Two small drives tilt a robot's trunk through push rods. Please design the crank that sits on each drive; with two in a robot that is 300 a year.

The drive's flange gives a 16 mm spigot 2 mm high, six M4 threads on a 28 mm circle, and two 4 mm dowels on 32 mm, each midway between two screws and standing out 5 mm. The rod ends in a ball joint whose ball has a 10 mm bore and is 14 mm wide, with 0.5 mm chamfers at its mouths. Its centre must run 36 mm from the drive's axis and 14 mm out from the flange face. An M6 screw with a washer will clamp the ball from the outer side.

Torque peaks at 120 N m. The rod can stand 48 degrees off square to the crank, so count on 5.0 kN, reversing. No lead passes through this joint.

The pin's root is the critical place. The ball's centre stands 7 mm beyond the crank's face, so 5.0 kN bends the 9.98 mm pin with 35 N m, or about 360 MPa. That reverses at every sway, so I take quenched and tempered 42CrMo4 and mill arm and pin from one block; a pressed pin would put a joint exactly there. But the 0.5 mm root fillet nearly doubles the stress, to about 700 MPa, and this steel lasts only at some 450: merely zinc-plated, the pin would crack in time. So I have the crank gas-nitrided, 0.3 mm deep, which about doubles what a thin notched pin bears: some 900 MPa, against the 700. Oxidised afterwards, it also keeps rust off. Nitriding swells the pin and narrows the holes by up to 0.02 mm, so the model shows the crank as it is milled before: the pin to 9.96 mm, the dowel holes reamed to 4.05 and the spigot's recess bored to 16.02. The M6 thread is masked.

The arm is 7 mm thick, which puts the ball where it belongs. It tapers from a 20.5 mm radius round the flange to 8 mm round the pin. The root fillet is 0.5 mm, as much as the ball's chamfer clears.

The pin is 13.8 mm long, 0.2 short of the ball, so the washer clamps the ball and not the pin. Its M6 thread is 8 mm deep, and the core hole stops 3.8 mm above the root, where the section has to be solid. The M4 heads are sunk 4 mm, and the middle stays closed.

CAD program (CadQuery, mm):

```python
"""Waist crank, as milled before it is nitrided."""

import math
import cadquery as cq

PRESS = 0.02  # a pressed shaft is this much over its hole
DOWEL_PLAY = 0.03  # a dowel is pressed into one part; its hole in the other is reamed this much over size
NIP = 0.2  # a clamping flange stands this far off its seat, so that its screws squeeze the bearing at any width
LEAD = 0.4  # lead-in chamfer
NITRIDING = 0.02  # swells a pin and narrows a hole by up to this much, so they are milled that much under and over size
PITCH = {2: 0.4, 2.5: 0.45, 3: 0.5, 4: 0.7, 5: 0.8, 6: 1, 8: 1.25}
CLEAR = {2: 2.4, 2.5: 2.9, 3: 3.4, 4: 4.5, 5: 5.5, 6: 6.6, 8: 9}
CAP_HEAD = {2: 3.8, 2.5: 4.5, 3: 5.5, 4: 7, 5: 8.5, 6: 10, 8: 13}  # ISO 4762

# Output flange of joint module S
hub_pilot, pilot_h = 16, 2
out = (4, 6, 28)  # flange screws: thread, count, circle
dowel = (4, 10, 32)  # two in the flange: diameter, length, circle

ROOT_R = 0.5  # fillet at the foot of the pin
WAIST_CRANK = 36
CRANK_T = 7
ROD_END = dict(bore=10, width=14)
STUD = ROD_END["bore"] - PRESS
STUD_THREAD = 8

throw = WAIST_CRANK

top = CRANK_T + ROD_END["width"] - NIP

# The outline of a band laid round the flange end and the pin end
flange_r, pin_end_r = out[2] / 2 + 6.5, 8
c = (flange_r - pin_end_r) / throw
s = math.sqrt(1 - c**2)
part = (
    cq.Workplane("XY")
    .moveTo(flange_r * c, -flange_r * s)
    .lineTo(throw + pin_end_r * c, -pin_end_r * s)
    .threePointArc((throw + pin_end_r, 0), (throw + pin_end_r * c, pin_end_r * s))
    .lineTo(flange_r * c, flange_r * s)
    .threePointArc((-flange_r, 0), (flange_r * c, -flange_r * s))
    .close()
    .extrude(CRANK_T)
)

# A pin on the face of the crank, with a fillet at its foot and a lead-in at its tip
pin = (
    cq.Workplane("XY", origin=(throw, 0, CRANK_T))
    .circle((STUD - NITRIDING) / 2)
    .extrude(top - CRANK_T)
    .faces(">Z")
    .edges()
    .chamfer(LEAD)
)
foot = cq.selectors.BoxSelector(
    (throw - 6, -6, CRANK_T - 0.1), (throw + 6, 6, CRANK_T + 0.1), boundingbox=True
)
part = part.union(pin).edges(foot).fillet(ROOT_R)

# Dowel holes, pilot recess and screw holes where the crank sits on the module's output flange
face = cq.Workplane("XY")
far = cq.Workplane("XY", origin=(0, 0, CRANK_T))
part = (
    part.copyWorkplane(far)
    .pushPoints([(dowel[2] / 2, 0), (-dowel[2] / 2, 0)])
    .hole(dowel[0] + DOWEL_PLAY + NITRIDING)
)
recess = face.circle((hub_pilot + NITRIDING) / 2).extrude(pilot_h + 0.5)
mouth = cq.selectors.BoxSelector((-9, -9, -0.1), (9, 9, 0.1), boundingbox=True)
part = part.cut(recess).edges(mouth).chamfer(LEAD)
part = (
    part.copyWorkplane(far)
    .polarArray(out[2] / 2, 180 / out[1], 360, out[1])
    .cboreHole(CLEAR[out[0]], CAP_HEAD[out[0]] + 1, 4)
)

# Blind thread, with the core drill two pitches deeper
part = (
    part.copyWorkplane(cq.Workplane("XY", origin=(0, 0, top)))
    .pushPoints([(throw, 0)])
    .cboreHole(6 - PITCH[6], 6, STUD_THREAD, STUD_THREAD + 2 * PITCH[6])  # masked for nitriding
)

result = part
```
